Inside a drone battery, the end terminal of the cell stack must be joined to the protection module next to it, once for plus and once for minus.

Both terminals are flat M5 threaded posts at the same height, 30 mm apart. The current is about 250 A in hover and 345 A at most. The box is closed and has no air flow, so the joint should add no more than 2 W of heat. It sees constant vibration from the rotors.

We build 30,000 batteries a year and need 60,000 of these.

Heat sets the section. Copper bar of 20 × 3 mm has 60 mm². Over the 30 mm between the posts that is 0.0172 × 0.03 / 60 = 8.6 µΩ, and 345 A loses 1.0 W in it, half of what is allowed. Beside a screw hole 14.5 × 3 = 43.5 mm² remain, or 7.9 A/mm² at the peak, for a few millimetres only.

The posts are level, so the link stays flat: stock bar, sawn to 48 mm and drilled with two 5.5 mm holes. No press tool is needed. Each hole has 9 mm of bar beyond its centre, which gives the screw head and the post a full contact face.

The edges are tumbled so that no burr can cut a nearby wire. Tin plating keeps the contact faces from oxidising.

The model, in CadQuery:

```python
"""Cell link."""

import cadquery as cq

CLEAR = {3: 3.4, 4: 4.5, 5: 5.5, 6: 6.6, 8: 8.5}  # clearance holes
BAR_SECTION = (20, 3)
LINK_SCREWS = (74, 104)

(width, thick), (inner, outer) = BAR_SECTION, LINK_SCREWS
link = (
    cq.Workplane("XY")
    .moveTo((inner + outer) / 2, 0)
    .rect(outer - inner + 18, width)
    .extrude(thick)
    .cut(
        cq.Workplane("XY")
        .pushPoints([(x, 0) for x in LINK_SCREWS])
        .circle(CLEAR[5] / 2)
        .extrude(thick)
    )
)

result = link
```
